Please design the hand-turned sleeve that locks a drone's folding arm. Six per aircraft, 600 a year.

All positions are along the arm's axis from the joint's face, outward positive.
- The fixed side is 50 mm in diameter from −27 to the face, with an M50 × 2 outside thread (6e) from −14. Detent dimples ring it at −18, for an M4 ball plunger that you carry.
- The moving side has a flange of 47.2 mm diameter from 0 to 6, then a 42 mm barrel. A collar blocks the barrel at 40.
- The hinge pin lies 13 mm below the axis.

Locked, the sleeve must draw the flange flat onto the face. Unlocked, it must leave the fixed side entirely, so that the arm can swing.

A hard landing bends the arm down with 150 N m, which tries to open the joint at the top. Rain, grit and bare hands are normal. Both neighbours are aluminium 7075.

The sleeve works as a coupling nut. An inside M50 × 2 thread from −13 to +2 grips the fixed side, and a shoulder at +6 pulls on the flange's back.

It reaches from −22 to +17. The collar lets it travel 23 mm, so its front end finishes 1 mm past the joint's face, and the arm is free.

On landing, the shoulder's top carries about 150 N m / 35 mm = 4.3 kN. The thinnest ring, 2.3 mm of wall under the knurl beyond the thread, sees some 31 MPa with the off-centre pull counted. So 6061-T6 is ample, and the 56 mm outside diameter suits a hand.

On a smooth outside, a wet hand would slip before the flange is tight. So the sleeve has a straight cut knurl from −12 to +14, of 1 mm pitch and 0.5 mm depth. A smooth sleeve would keep 2.8 mm of wall at the thinnest ring and see some 25 MPa there, but 6061-T6 bears the difference easily. The knurl stays clear of the plunger, which is 6 mm long in 2.9 mm of wall and so stands 3 mm proud.

It is turned in one piece. A hard-anodised coat of 25 µm keeps the aluminium threads from galling in grit. The plain bore ahead of the thread guides the sleeve on with 0.1 mm of radial play, and the plunger's hole sits there, over the dimples.

CAD program (build123d, mm):

```python
"""Lock sleeve, along x, outward positive; the joint's face lies at x = 72."""

from build123d import *

Z = Vector(0, 0, 1)
LOCK_FROM = 50
FLANGE_BACK = 78
LOCK_TO = 89
BARREL_R = 21
SLEEVE_R = 28
SLEEVE_PLAY = 0.1
LOCK_THREAD = 50
SLEEVE_THREAD = (59, 74)
FORK_R = LOCK_THREAD / 2
DETENT_X = 54
PLUNGER = (4, 6)
SLEEVE_KNURL, KNURL_GROOVES = (60, 86), (176, 0.5)  # from and to; number of its straight grooves, 1 mm apart, and their depth
SLEEVE_OUTSIDE = [(SLEEVE_R - 0.5, LOCK_FROM), (SLEEVE_R, LOCK_FROM + 0.5), (SLEEVE_R, LOCK_TO - 2), (SLEEVE_R - 2, LOCK_TO)]
SLEEVE_INSIDE = [(FORK_R + 0.6, LOCK_FROM), (FORK_R + SLEEVE_PLAY, LOCK_FROM + 0.5), (FORK_R + SLEEVE_PLAY, SLEEVE_THREAD[0]), (FORK_R, SLEEVE_THREAD[0]), (FORK_R, SLEEVE_THREAD[1]),
                 (FORK_R + 0.2, SLEEVE_THREAD[1]), (FORK_R + 0.2, FLANGE_BACK), (BARREL_R + SLEEVE_PLAY, FLANGE_BACK), (BARREL_R + SLEEVE_PLAY, LOCK_TO)]


def half_section(points, axis="Z"):
    """The face that a revolve turns, from (radius, place along the axis) corners."""
    return Face(Wire.make_polygon([(r, 0, h) if axis == "Z" else (h, 0, r) for r, h in points]))


def rod(start, way, d, length, mode=Mode.ADD):
    add(Solid.make_cylinder(d / 2, length, Plane(start, z_dir=way)), mode=mode)


def bore(start, way, d, depth):
    rod(start, way, d, depth, Mode.SUBTRACT)


with BuildPart() as sleeve:
    revolve(half_section(SLEEVE_OUTSIDE + SLEEVE_INSIDE[::-1], "X"), Axis.X)
    bore((DETENT_X, 0, 0), Z, PLUNGER[0], SLEEVE_R + 1)
    (start, end), (count, depth) = SLEEVE_KNURL, KNURL_GROOVES
    half, top = 0.9 * depth, SLEEVE_R + 0.1 * depth  # leaves the crests a little blunt, for bare hands
    vee = Face(Wire.make_polygon([(start, 0, SLEEVE_R - depth), (start, half, top), (start, -half, top)]))
    groove = Solid.extrude(vee, Vector(end - start, 0, 0))
    add([Rot(360 * k / count, 0, 0) * groove for k in range(count)], mode=Mode.SUBTRACT)

result = sleeve.part
```
